We need a lid for the battery compartment on a toy robot's back. It is also the robot's third point on the table, behind two wheels. Datum: the lower edge of the compartment's floor, which lies 10.8 mm above the table. The compartment leans back 8°; u runs up along it, v outward.

- Rim at v 12.4, 37.5 mm wide, u −0.1 to 53.1, with walls 1.4 mm thick.
- A lug on its top, 15 mm wide, reaches u 59.4 and holds an M2 thread at u 56, between v 6.2 and 9.2.
- A peg 4.4 mm wide points 3 mm down from the lower end, v 10.4 to 12.4.

The toy standard asks that a tool is needed to open it and that nothing comes loose when it's open. It carries about 0.4 N while the robot stands and slides, more when it lands. 100,000 a year.

One ABS moulding does both jobs. The plate is 1.6 mm thick and 37.5 × 53.3 mm, so it just covers the rim. Two 1 mm lips reach inside the walls and stop it shifting sideways.

Below the compartment the plate becomes a tail, 6 mm deep, with a window that hooks over the peg. The tail narrows to a 2 mm tip, which reaches the table at u −9. A landing therefore goes through the tail into the compartment's lower wall.

At the top, a tab covers the lug. Its screw hole is only 1.7 mm. An M2 screw with a 1.5 mm neck is driven through once; after that its thread can't fall back out, so it stays with the cover. A raised border surrounds the head.

Six raised chevron bands and a grooved lattice, both 0.35 mm, give fingers a grip.

The model, in CadQuery:

```python
"""Battery cover. Its tail hooks over the box's peg and is the skid, the robot's third point on the floor."""

import math
import cadquery as cq


def box(x0, x1, z0, z1):
    return [(x0, z0), (x1, z0), (x1, z1), (x0, z1)]


def whole(*half):
    """A symmetric outline from its +x half, listed upward."""
    return [*half, *((-x, z) for x, z in reversed(half))]


RIB = 1.0
BODY_WELL = 4.2
BOX_Z = 10.8
BOX_TILT = 8.0
BOX_W, BOX_L, BOX_DEPTH, BOX_WALL = 37.2, 53.0, 12.4, 1.4
HOOD_L = 59.4
COVER_SCREW_Z = 56.0
COVER_T, COVER_EDGE, COVER_TAB_W = 1.6, 0.8, 11.4
COVER_HOLE_D = 1.7
PEG_W, PEG_L, PEG_T = 4.4, 3.0, 2.0
TAIL_W, TAIL_FRONT, TAIL_TIP_W = 23.0, 8.0, 2.0
COVER_BANDS, COVER_BAND_Z, COVER_BAND_PITCH, CHEVRON_W, CHEVRON_H = 6, 18.6, 4.2, 9.0, 3.0
DIAMOND_PITCH, DIAMOND, COVER_MARK, COVER_DIMPLE, COVER_RELIEF = 3.2, 1.8, (20.0, 5.2, 7.2), (16.2, 3.0), 0.35
FIELD_W, FIELD_Z0, FIELD_Z1, GROOVE_W = 33.6, 4.6, 51.4, 0.45  # the lattice on the cover
PLAY = 0.2


def pad(outline, start, end, draft=1.5):
    """A block between two depths toward -y, drawn from its outline (x, z) at the start; it narrows by the draft."""
    return cq.Workplane("XZ").workplane(offset=start).polyline(outline).close().extrude(end - start, taper=draft)


def well(outline, floor, mouth, draft=1.0):
    """A pocket that opens toward -y from a floor at that depth."""
    depth = mouth - floor
    return (
        cq.Workplane("XZ")
        .workplane(offset=mouth)
        .polyline(outline)
        .close()
        .offset2D(depth * math.tan(math.radians(draft)), "intersection")
        .extrude(-depth, taper=draft)
    )


def lug_outline(width, corner):
    return whole((width / 2, BOX_L - 1), (width / 2, HOOD_L - corner), (width / 2 - corner, HOOD_L))


def band_heights():
    return [COVER_BAND_Z + k * COVER_BAND_PITCH for k in range(COVER_BANDS)]


def tail_window():
    return well(whole((PEG_W / 2 - 1, -PEG_L - 1.4), (PEG_W / 2 + 0.2, -PEG_L + 0.2), (PEG_W / 2 + 0.2, -0.25)), BOX_DEPTH - PEG_T - 0.1, BOX_DEPTH + 4, 0.6)


def chevron(z, half):
    return [(-half, z), (-CHEVRON_W / 2, z), (0, z - CHEVRON_H), (CHEVRON_W / 2, z), (half, z)]


def lattice():
    """The grooves between the diamonds, in a field above the bands and one below them."""
    mark_w, mark_h, mark_z = COVER_MARK
    half, band_top, tab = FIELD_W / 2, COVER_BAND_Z + COVER_BANDS * COVER_BAND_PITCH, COVER_TAB_W / 2 + 0.6
    lower = chevron(COVER_BAND_Z - 0.1, half)[::-1] + whole((-half, FIELD_Z0 + 3), (3 - half, FIELD_Z0), (-mark_w / 2 - 1, FIELD_Z0), (-mark_w / 2 - 1, mark_z + mark_h / 2 + 1))
    upper = chevron(band_top + 0.1, half) + whole((half, FIELD_Z1), (tab + 1, FIELD_Z1), (tab - 2, FIELD_Z1 - 2.8))
    front = cq.Workplane("XZ").workplane(offset=BOX_DEPTH + COVER_T)
    fields = front.polyline(lower).close().polyline(upper).close().extrude(-COVER_RELIEF)
    inset = (
        front.polyline(lower).close()
        .polyline(upper).close()
        .offset2D(-GROOVE_W, "intersection")
        .extrude(-COVER_RELIEF)
    )
    centres = [(i * DIAMOND_PITCH / 2, FIELD_Z0 + j * DIAMOND_PITCH / 2) for i in range(-11, 12) for j in (*range(10), *range(23, 31)) if (i + j) % 2]
    diamonds = (
        front.pushPoints(centres)
        .polygon(4, DIAMOND * math.sqrt(2))
        .extrude(-COVER_RELIEF)
        .intersect(inset)
        .solids()
        .filter(lambda diamond: diamond.Volume() > DIAMOND ** 2 / 5 * COVER_RELIEF)
    )
    return fields.cut(diamonds)


face, tilt = BOX_DEPTH + COVER_T, math.radians(BOX_TILT)
tip = (face * math.sin(tilt) - BOX_Z) / math.cos(tilt) - 0.04
tail = lambda top: [box(-TAIL_W / 2, TAIL_W / 2, -2, top), whole((TAIL_TIP_W / 2, tip + 2.2), (7.4, -1.6)), box(-TAIL_TIP_W / 2, TAIL_TIP_W / 2, tip, -5)]
mark_w, mark_h, mark_z = COVER_MARK
half, tab = BOX_W / 2 + 0.1 - COVER_EDGE, COVER_TAB_W / 2 - 0.3

cover = (
    cq.Workplane("XZ", origin=(0, -BOX_DEPTH, BOX_L / 2))
    .rect(BOX_W + 0.3, BOX_L + 0.3)
    .extrude(COVER_T)
    .edges("|Y")
    .fillet(1.2)
    .faces("<Y")
    .edges()
    .fillet(COVER_EDGE)
)
for outline in tail(1) + [lug_outline(COVER_TAB_W, 1.8)]:
    cover = cover.union(pad(outline, BOX_DEPTH, face))
for outline in tail(-0.2):
    cover = cover.union(pad(outline, BOX_DEPTH, TAIL_FRONT))

inner = BOX_W / 2 - BOX_WALL - 0.1
lip = well(box(inner - RIB, inner, 8, BOX_L - 6), BOX_DEPTH - 1.2, BOX_DEPTH + 0.5)
cover = cover.union(lip).union(lip.mirror("YZ"))  # lips

for z in band_heights():
    cover = cover.union(pad(chevron(z + 0.5, half) + chevron(z + COVER_BAND_PITCH - 0.5, half)[::-1], face, face + COVER_RELIEF, 0))

front = cq.Workplane("XZ").workplane(offset=face)
mark = front.pushPoints([(0, mark_z)]).rect(mark_w, mark_h).extrude(-COVER_RELIEF)
dimples = front.pushPoints([COVER_DIMPLE, (-COVER_DIMPLE[0], COVER_DIMPLE[1])]).circle(0.8).extrude(-COVER_RELIEF)
cover = cover.cut(lattice()).cut(mark).cut(dimples)

boss = (
    pad(whole((3.6, BOX_L - 3.6), (tab, BOX_L - 2), (tab, HOOD_L - 2), (3.6, HOOD_L - 0.2)), face - 0.5, face + 1.2)
    .faces("<Y")
    .edges()
    .chamfer(0.3)
)
screw_d = BODY_WELL + PLAY
screw_well = cq.Solid.makeCone(screw_d / 2, screw_d / 2 + 2 * math.tan(math.radians(1)), 2, cq.Vector(0, -face, COVER_SCREW_Z), cq.Vector(0, -1, 0))
screw_hole = cq.Workplane("XZ", origin=(0, 1 - BOX_DEPTH, COVER_SCREW_Z)).circle(COVER_HOLE_D / 2).extrude(COVER_T + 2)
cover = cover.union(boss).cut(tail_window()).cut(cq.Workplane(obj=screw_well)).cut(screw_hole)

result = cover.mirror("XZ")
```
